In a toy car's gearbox this piece turns the right-hand link, which points outward along x and swings from 15 to 90 degrees below it, with one degree more to hard stops, two ribs in the case that meet this piece's flat sides 16.6 to 19.4 mm from its axis; take the datum on its axis, y up, and z rearward from the case's front face. A 10-tooth pinion of module 0.8 at (−19.3, 16.2) drives it, it drives a second toothed piece at (−41.6, 0) on a 52-tooth circle, its teeth have room from z = 1.6 to 9.7, it runs in bores of 11.12 mm (z = −1.4 to 1.6) and 7.52 mm (z = 9.6 to 13.8), and the link's hub has a hexagonal bore from z = −1.9 to −16.5, 9.2 mm across flats at its waist and opening 0.6 degrees to both ends. A child's force brings 1.5 N m before a clutch slips and 4.3 N m on the stop at 14 degrees; 100,000 are needed a year.

Seen from the link, the pinion sweeps from 155 to 230 degrees and the second sector from 195 to 270. So I need teeth only from 148.5 to 273 degrees: 19 of 52. Acetal runs well in plastic bores and is moulded in one piece with its journals of 11 and 7.4 mm.

The link sits on a hexagon 9.4 mm across flats at its root. It tapers and is 0.05 mm oversize at the hub's waist, so it presses tight. At 1.5 N m its shear is about 10 MPa, and at the stop's 4.3 N m about 29, where acetal yields in shear at about 37.

The weak place is the neck between hub and toothed fan, which carries the link's whole moment. It has a gusset and runs into the hub with a 2 mm radius. With both only 4 mm thick I estimate 30 MPa at 1.5 N m, and so 86 MPa at the 4.3 N m on the stop, where acetal yields at about 65. So gusset and radius run along the axis for the teeth's full 7 mm. The section across the hub is then 12.1 mm wide less a 4.7 mm core, which gives 7 × (12.1³ − 4.7³) / (6 × 12.1) = 161 mm³. On the stop, bending brings 4300 / 161 = 27 MPa and the stop's push of 240 N on 52 mm² another 5; the 2 mm radius raises their sum about 1.6 times, to 51 MPa. Scaled from the 86 MPa it is 86 × 119 / 161 = 64, as the middle of the hub is 7 mm thick either way and the thinner neck has 119 mm³. That is a thin margin, and so thick a neck may hide voids, so the load on the stop has to be tested on moulded pieces. Elsewhere three pockets leave a 2 mm web behind the 7 mm wide teeth, and both ends of the shaft are cored against sink marks.

The part in CadQuery (millimetres):

```python
"""Drive sector."""

import math
import cadquery as cq

WALL = 1.5
DRAFT = 1.0
RIB_DRAFT = 0.6
COVE = WALL / 2  # radius of the inside corners between walls
BROAD_X = 20.8
EYE_HALF = 7.2
BACKLASH = 0.08
HEX_AF = 9.4
GEARBOX_Y = 9.2
CASE_TOP = 13.8
SECTOR_N = 52
SECTOR_Z = 1.8
SECTOR_W = 7
SECTOR_WEB = 2
JOURNAL_D = 11
JOURNAL_END_D = 7.4
SECTOR_CORE_D = 4.4
SECTOR_MODULE = 2 * BROAD_X / SECTOR_N  # 0.8
DRIVE_TEETH = (148.5, 19)  # angle of the first from the link, and count
HEEL_R = 3
HEEL_TURN = 45
SECTOR_HUB_R, SECTOR_NECK = JOURNAL_D / 2 + 0.6, SECTOR_W  # a sector's hub, and the thickness of the neck that joins it to the spokes: the teeth's full width, for the load on the stop
GUSSET_R, GUSSET_TURN = 16, 75  # the gusset on the neck's upper side ends short of the stop, and reaches so many degrees round the hub
DRIVE_FILLET = 2


def tan(degrees):
    return math.tan(math.radians(degrees))


def polar(radius, degrees):
    return radius * math.cos(math.radians(degrees)), radius * math.sin(math.radians(degrees))


def profile(corners, z, inset, least):
    """The rounded corners (start, middle, end) of a counterclockwise outline at z, moved inward by inset; no radius falls under least."""
    points, ends = [cq.Vector(x, y, z) for x, y, _ in corners], []
    for k, corner in enumerate(corners):
        come = (points[k] - points[k - 1]).normalized()
        go = (points[(k + 1) % len(points)] - points[k]).normalized()
        left_in, left_out = cq.Vector(-come.y, come.x, 0), cq.Vector(-go.y, go.x, 0)
        tip = points[k] + (left_in + left_out) * (inset / (1 + left_in.dot(left_out)))
        turn = come.getAngle(go)
        radius = max(corner[2] - inset, least)
        leg = radius * math.tan(turn / 2)
        middle = tip + (go - come).normalized() * (radius * (1 / math.cos(turn / 2) - 1))
        ends.append((tip - come * leg, middle, tip + go * leg))
    return ends


def outline(ends):
    """The closed wire through rounded corners."""
    edges = []
    for (start, middle, end), following in zip(ends, ends[1:] + ends[:1]):
        edges += [cq.Edge.makeThreePointArc(start, middle, end), cq.Edge.makeLine(end, following[0])]
    return cq.Wire.assembleEdges(edges)


def curved(face):
    """Whether a face has an arc in its outline."""
    return any(e.Length() - (e.endPoint() - e.startPoint()).Length > 1e-6 for e in face.Edges())


def hollow(corners, mouth, floor, inset, draft):
    """A room that narrows by its draft from its mouth to its floor, with all its corners rounded."""
    upper = profile(corners, mouth, inset, COVE + 0.1)
    lower = profile(corners, floor, inset + (mouth - floor) * tan(draft), COVE + 0.1)
    loft = cq.Solid.makeLoft([outline(upper), outline(lower)], True)
    # sides that are flat become true planes
    faces = [f for f in loft.Faces() if curved(f)]
    for k in range(len(corners)):
        side = [upper[k - 1][2], upper[k][0], lower[k][0], lower[k - 1][2]]
        faces.append(cq.Face.makeFromWires(cq.Wire.makePolygon(side, close=True)))
    room = cq.Solid.makeSolid(cq.Shell.makeShell(faces))
    return cq.Workplane(obj=room).faces("<Z").edges().fillet(COVE)


def post(d, z0, z1, draft=RIB_DRAFT):
    """A round boss or hole, d across at z0 and narrowing by its draft toward z1."""
    end = d / 2 - abs(z1 - z0) * tan(draft)
    return (
        cq.Workplane("XZ")
        .polyline([(0, z0), (d / 2, z0), (end, z1), (0, z1)])
        .close()
        .revolve(360, (0, 0, 0), (0, 1, 0))
    )


def toothed(count, first, last):
    """A sector of an involute gear of 20 degrees with a tooth at the angle first, closed at the heel."""
    pitch = SECTOR_MODULE * SECTOR_N / 2
    base, root, tip = pitch * math.cos(math.radians(20)), pitch - 1.25 * SECTOR_MODULE, pitch + SECTOR_MODULE

    def involute(r):
        a = math.acos(base / r)
        return math.tan(a) - a

    def half(r):
        return math.degrees((SECTOR_MODULE * math.pi / 2 - BACKLASH) / (2 * pitch) + involute(pitch) - involute(r))

    radii = (root, (root + tip) / 2, tip)
    fan = cq.Workplane("XY", origin=(0, 0, SECTOR_Z)).moveTo(*polar(HEEL_R, first + HEEL_TURN))
    for k in range(count):
        middle = first + k * 360 / SECTOR_N
        up = [polar(r, middle - half(r)) for r in radii]
        down = [polar(r, middle + half(r)) for r in radii[::-1]]
        fan = fan.lineTo(*up[0]).threePointArc(up[1], up[2]).lineTo(*down[0]).threePointArc(down[1], down[2])
    return fan.lineTo(*polar(HEEL_R, last - HEEL_TURN)).close().extrude(SECTOR_W)


first, count = DRIVE_TEETH
top, web = SECTOR_Z + SECTOR_W, SECTOR_Z + SECTOR_WEB
last, rim = first + (count - 1) * 360 / SECTOR_N, SECTOR_MODULE * (SECTOR_N / 2 - 1.25) - 0.9

# The sector's fan, rounded into its hub, with a gusset from the end tooth. It carries the link's whole moment.
gusset = (
    cq.Workplane("XY", origin=(0, 0, SECTOR_Z))
    .polyline([polar(HEEL_R, first + 90), polar(SECTOR_HUB_R - 0.2, first - GUSSET_TURN), polar(GUSSET_R, first)])
    .close()
    .extrude(SECTOR_NECK)
)
hub = cq.Workplane("XY", origin=(0, 0, SECTOR_Z)).circle(SECTOR_HUB_R).extrude(SECTOR_NECK)
gear = (
    toothed(count, first, last)
    .union(gusset)
    .union(hub)
    .edges("|Z")
    .filter(lambda e: abs(math.hypot(e.Center().x, e.Center().y) - SECTOR_HUB_R) < 0.001 and e.Center().x < JOURNAL_D / 2)
    .fillet(DRIVE_FILLET)
)

pockets = round((last - first) / 42)
for k in range(pockets):
    a, b = (first + (last - first) * j / pockets for j in (k, k + 1))
    a, b = a + 1.5 * (k == 0), b - 1.5 * (k == pockets - 1)
    corners = [(*polar(3, (first + last) / 2), 1.6), (*polar(rim, a), 2), (*polar(rim, (a + b) / 2), 4), (*polar(rim, b), 2)]
    gear = gear.cut(hollow(corners, top, web, 1.1, DRAFT))

# The journals
link_face = EYE_HALF + 0.1 - GEARBOX_Y
gear = (
    gear.union(post(JOURNAL_END_D + 1.8, web, top + 0.6))
    .union(post(JOURNAL_END_D, top + 0.6, CASE_TOP - 0.2, 0))
    .union(post(JOURNAL_D, SECTOR_Z, link_face, 0))
)

# The hexagon for the link
corner = 1 / math.cos(math.radians(30))
link_end = link_face - 2 * EYE_HALF
shank = (
    cq.Workplane(cq.Plane(origin=(0, 0, link_face), xDir=(1, 0, 0), normal=(0, 0, -1)))
    .polygon(6, HEX_AF * corner)
    .extrude(2 * EYE_HALF - 0.6, taper=math.degrees(math.atan2(0.14, 2 * EYE_HALF - 0.6)))
)
lead = (
    cq.Workplane(cq.Plane(origin=(0, 0, link_end + 0.6), xDir=(1, 0, 0), normal=(0, 0, -1)))
    .polygon(6, (HEX_AF - 2 * 0.14) * corner)
    .extrude(0.6, taper=math.degrees(math.atan2(0.5 - 0.14, 0.6)))
)
gear = gear.union(shank).union(lead)

gear = gear.cut(post(SECTOR_CORE_D + 0.4, CASE_TOP, 0)).cut(post(SECTOR_CORE_D, link_end, -1.2))

result = gear
```
